Ribs for a drone's outer wing panel: six in each wing, all alike, 132 mm apart and square to a round spar.

Datum: the aileron's hinge line; distances ahead of it, heights above it, in mm. The skins' inner faces lie at:
- 24 ahead: +21 and −20
- 89 ahead: +30 and −25
- 175 ahead: +37 and −30
- 250 ahead: +34 and −30

The spar, a 50 mm tube, is centred 175 ahead at +3. A 25 mm tube behind the leading edge is centred about 320 ahead at −2.8. A flat web closes the panel, its front face 23.8 ahead. Cables run along the wing about 113 ahead at +3.

In a strong gust each rib passes about 65 N from the skins to the spar. Low mass counts, as we need 480 a year.

At 480 a year, and with only 65 N on each, the rib should be light and quick to make. I cut it by laser from 3 mm plywood. The panel's section is constant, so one outline serves all six places, and the flat piece can be turned over for the other wing.

The edge stays 0.08 mm inside both skins, for glue. The spar's hole is 50.3 mm, which leaves about 8 mm of wood above and below it. In front the rib ends 4 mm behind the small tube's centre, in a hollow of 25.3 mm diameter. It cradles that tube from behind, so the tube can be laid in after the ribs are on the spar. The rear edge meets the web.

A slot of 84 × 26 mm behind the spar passes the cables. One of 78 × 34 mm ahead of it saves mass and keeps about 11 mm of wood beside the spar's hole.

CAD program (CadQuery, mm):

```python
"""Outer rib. Square to the spar, drawn about the hinge line."""

import math
import cadquery as cq

SKIN = 1
THIN_PLY = 3
PLY = 4
BOND = 0.08
GLUE_PLAY = 0.3
CAMBER = 0.2
SWEEP = 26
PANEL_SPAN, PANEL_CHORD, PANEL_THICK = 805, 488, 68
START = 0.3
ROOT = (0, PANEL_CHORD, PANEL_THICK)
TIP = (PANEL_SPAN * math.tan(math.radians(SWEEP)), PANEL_CHORD, PANEL_THICK)
HINGE = 117  # how far it lies ahead of the trailing edge
SPAR_D = 50
SPAR_Y = 176
SPAR_Z = 6
PANEL_WAY = (245, 6, 22)  # y, z, diameter of the cable way
NOSE_TUBE = 25
NOSE_GAP = 1.5


def sin(a):
    return math.sin(math.radians(a))


def cos(a):
    return math.cos(math.radians(a))


def steps(a, b, count):
    return [a + (b - a) * k / count for k in range(count + 1)]


def solve(rising, low, high):
    for _ in range(36):
        middle = (low + high) / 2
        low, high = (middle, high) if rising(middle) < 0 else (low, middle)
    return low


def foil(section, a):
    front, chord, thick = section
    u = (1 - cos(a)) / 2
    return cq.Vector(0, front + chord * u, thick * sin(a) * (0.706 - 0.536 * u) * (1 + CAMBER * sin(a)))


def foil_height(section, y, face):
    return foil(section, face * math.degrees(math.acos(1 - 2 * (y - section[0]) / section[1]))).z


# The hinge line in its panel (z along it, x aft, y up), with the nose radius and trailing-edge drop of the surface on it.
hinge_y = ROOT[0] + ROOT[1] - HINGE
hinge_top, hinge_low = (foil_height(ROOT, hinge_y, face) for face in (1, -1))
hinge_r = round((hinge_top - hinge_low) / 2 + SKIN, 1)
drop = (hinge_top + hinge_low) / 2
sweep = math.degrees(math.atan2(sum(TIP[:2]) - sum(ROOT[:2]), PANEL_SPAN - START))
hinge_place = cq.Plane(
    origin=(START, hinge_y, drop),
    xDir=(-sin(sweep), cos(sweep), 0),
    normal=(cos(sweep), sin(sweep), 0),
)
web_line = hinge_r + NOSE_GAP + PLY  # how far the front face of the rear web lies ahead of the hinge


def panel_skin(s, a):
    """The angle 180 is the skin's rear edge: the lip over the surface's nose."""
    back = HINGE + hinge_r / 2 / cos(sweep)
    root, end = (foil(section, a * math.acos(2 * back / section[1] - 1) / math.pi) for section in (ROOT, TIP))
    return root + (end - root) * ((s - START) / (PANEL_SPAN - START)) + cq.Vector(s, 0, 0)


def panel_height(u, face):
    """The height of a skin's inside above the hinge line, at a place measured from that line."""
    at = hinge_place.toWorldCoords((u, 0, 0))
    a = solve(lambda a: panel_skin(at.x, a).y - at.y, 0, 180)
    return panel_skin(at.x, face * a).z - drop


def edge_tube(d):
    """Root and tip of the axis of a tube that lies in the leading edge, against both skins."""
    r = d / 2 + BOND
    stretch = (panel_skin(PANEL_SPAN, 0) - panel_skin(START, 0)).Length / (PANEL_SPAN - START)

    def centre(s):
        rim = [(p.y, p.z) for a in steps(0, 50, 100) for face in (1, -1) for p in [panel_skin(s, face * a)]]

        def depth(z):
            return max(y + stretch * math.sqrt(r * r - (v - z) ** 2) for y, v in rim if abs(v - z) < r)

        z = min(steps(-3, 3, 60), key=depth)
        return cq.Vector(s, depth(z), z)

    return centre(START), centre(PANEL_SPAN)


def in_rib(point):
    return hinge_place.toLocalCoords(point).toTuple()[:2]


def hole(d, at):
    return cq.Workplane("XY").pushPoints([at]).circle(d / 2).extrude(PLY, both=True)


def slot(w, h, at, r):
    return cq.Workplane("XY").box(w, h, 2 * PLY).edges("|Z").fillet(r).translate((at[0], at[1], 0))


def rib_outline(height, front, rear):
    """height(u, face) is where a skin's inside lies; the rib keeps a glue line from it."""
    run = [front + (rear - front) * t * t for t in steps(0, 1, 18)]
    top = [(u, height(u, 1) - BOND) for u in run]
    low = [(u, height(u, -1) + BOND) for u in run[::-1]]
    outline = cq.Workplane("XY").moveTo(*top[0])
    for k in range(0, len(top) - 2, 2):
        outline = outline.threePointArc(top[k + 1], top[k + 2])
    outline = outline.lineTo(*low[0])
    for k in range(0, len(low) - 2, 2):
        outline = outline.threePointArc(low[k + 1], low[k + 2])
    return outline.close()


tube_root, tube_tip = edge_tube(NOSE_TUBE)
nose = in_rib((tube_root + tube_tip) * 0.5)
spar = in_rib(cq.Vector(0, SPAR_Y, SPAR_Z))
way = in_rib(cq.Vector(0, *PANEL_WAY[:2]))

# Flat pieces lie on both sides of their middle plane, so that either hand can use them.
result = (
    rib_outline(panel_height, nose[0] + 4, -web_line)
    .extrude(THIN_PLY / 2, both=True)
    .cut(hole(NOSE_TUBE + GLUE_PLAY, nose))
    .cut(hole(SPAR_D + GLUE_PLAY, spar))
    .cut(slot(84, 26, (way[0] + 24, way[1] - 1), 12))
    .cut(slot(78, 34, (-250, 2), 16))
)
```
